- The shoe of an exoskeleton's wearer stands on this part, which passes the load to two force sensors.
- Datum: back of the heel, on the foot's middle line.
- Sensors: 25 mm across and 6 mm high, at 32 and 207 mm. Foam of the same height fills the space round them, and this part is glued to it.
- Sole plate below: 98 mm wide at the heel, 116 mm at the ball. It starts to bend upward at 232 mm.
- Shoe straps rise at 59 mm either side of the middle, from 92 to 168 mm. Their clamp plates lie 28 to 46 mm from the middle, 1.7 mm below this part's underside.
- Load: a 100 kg wearer on one foot, 980 N, over the front sensor.
- Must serve left and right feet. 200 a year.

A soft sheet would let the shoe press on the foam between the sensors, and much of the weight would go unread. A metal plate gathers it if it is stiff enough. The part is drawn in 5 mm 7075-T6 sheet, laser cut and anodised.

The outline follows the sole, 98 mm wide at the heel and 116 mm at the ball, and is symmetrical, so one part fits either foot. It ends at 228 mm, 4 mm before the sole bends, and can stay flat. Beside the shoe straps it leaves about 3 mm, so they carry none of the weight. It has no holes, as the glue holds it.

The weak point is stiffness. Between the sensors the plate may sag 1.7 mm before it touches the clamp plates and loses part of the reading. Taken as a beam 100 mm wide on sensors 175 mm apart, with E = 72 GPa, 1.52 mm sheet would sag that far under 32 N midway, and foam and clamp plates would take the rest unread. So the sheet is 5 mm thick, which sags 1.5 mm even with the whole 980 N midway. The price is weight: about 320 g instead of 100 g. Only 0.2 mm is left above the clamp plates, and that has to be tested with a heavy wearer.

CAD program (CadQuery, mm):

```python
"""Insole."""

import cadquery as cq

HEEL_W = 98
BALL_W = 116
INSOLE_T = 5  # stiff enough to stay off the clamp plates between the sensors
INSOLE_L = 228


def flat_insole(length, toe_r):
    """The sole from the heel forward, about the foot's middle."""
    half = [(0, HEEL_W / 2), (110, HEEL_W / 2), (185, BALL_W / 2), (length, BALL_W / 2)]
    return (
        cq.Workplane("XY")
        .polyline([*half, *((u, -v) for u, v in reversed(half))])
        .close()
        .extrude(INSOLE_T)
        .edges("|Z")
        .filter(lambda e: 100 < e.Center().x < 190)
        .fillet(100)
        .edges("|Z and <X")
        .fillet(40)
        .edges("|Z and >X")
        .fillet(toe_r)
    )


result = flat_insole(INSOLE_L, 8)
```
